On each axle of a small robot, something must hold the wheel 12.7 mm away from the gear that drives it. Datum: the outer face of the frame's wall. The gear's 15 mm hub ends level with that face, inside a 17.5 mm hole; the wheel's hub begins 12.7 mm out. The axle is 3/8 in hex with corners rounded to 10.7 mm, and this part turns with it.

Knocks on the wheel push inwards with up to 1 kN. Normally the gear's bearing takes them. If it gives way, the gear's teeth may wedge after about 0.38 mm of travel, so the wheel must be stopped by the wall before then, yet never rub on it in use. Screw heads 4.8 mm high stand on the wall, their nearest edges 16 mm from the axle's centre. We need 2,000 a year.

The body is a plain sleeve, 12.7 long and 15 across, with a 10.9 bore that clears the axle's corners. Its inner end bears on the gear's hub and passes ordinary thrust to the bearing. With 0.3 chamfers in the bore, and 0.4 allowed for a chamfer on the hub's edge, about 54 mm² of the end bears on the hub, so 1 kN gives 19 MPa, easy for 6061.

The sleeve alone would slip into the 17.5 hole if the bearing let go. So I turn a flange on it, 20 across and 1 thick, which laps the hole's edge by 1.25 all round. It starts 0.25 from the inner end: clear of the wall in use, but landing before the 0.38 at which the teeth may wedge. At 10 mm radius it also stays well inside the screw heads.

The flange must take the 1 kN once the bearing has let go, and that sets the sleeve's width. With a sleeve 12.7 across, the hole's edge would push on the flange 2.4 outside the sleeve, which puts 1000 × 2.4 / (π × 12.7) = 60 N mm on each millimetre of its root; at 1 thick that is 6 × 60 / 1² = 360 MPa, and 6061-T6 yields at about 276. It would bend with only 0.13 of travel left before the teeth may wedge. The sleeve's wall, only 0.9 thick, would have to take up much of that bending too, so a flange of 2 would not be enough.

So I make the sleeve 15 across, as wide as the gear's hub. The hole's edge then pushes only 1.25 outside the sleeve, which puts 1000 × 1.25 / (π × 15) = 26.5 N mm on each millimetre of the flange's root, or 6 × 26.5 / 1² = 159 MPa. The sleeve's wall is 2.05 thick, and its middle lies 2.28 from the hole's edge. Even if it took all the bending, that is 1000 × 2.28 / (π × 12.95) = 56 N mm on each millimetre, or 6 × 56 / 2.05² = 80 MPa, and the push itself adds 12. Neither flange nor wall yields.

Sleeve and flange come from one bar on the lathe, parted off and then turned round to finish the end that meets the gear.

The model, in OpenSCAD:

```openscad
// Long spacer. Its end bears on the gear's hub. The flange runs clear of the wall,
// and is the wheel's last stop inward: it lands before the teeth can wedge.

$fn = 96;

INCH = 25.4;
LEAD_IN = 0.3;
SPACER_D = 15;  // as wide as the gear's hub: a thinner sleeve would let the flange bend
SPACER_BORE = 10.9;
LONG_SPACER = INCH / 2;

// the long spacer's flange
STOP_D = 20;
STOP_T = 1;
STOP_GAP = 0.25;

module spacer() {
    bore_r = SPACER_BORE / 2;
    outside_r = SPACER_D / 2;

    rotate_extrude()
        polygon([
            // outside, with the flange
            [bore_r + LEAD_IN, 0],
            [outside_r, 0],
            [outside_r, STOP_GAP],
            [STOP_D / 2, STOP_GAP],
            [STOP_D / 2, STOP_GAP + STOP_T],
            [outside_r, STOP_GAP + STOP_T],
            [outside_r, LONG_SPACER],
            // bore, with a lead-in at each mouth
            [bore_r + LEAD_IN, LONG_SPACER],
            [bore_r, LONG_SPACER - LEAD_IN],
            [bore_r, LEAD_IN]
        ]);
}

spacer();
```
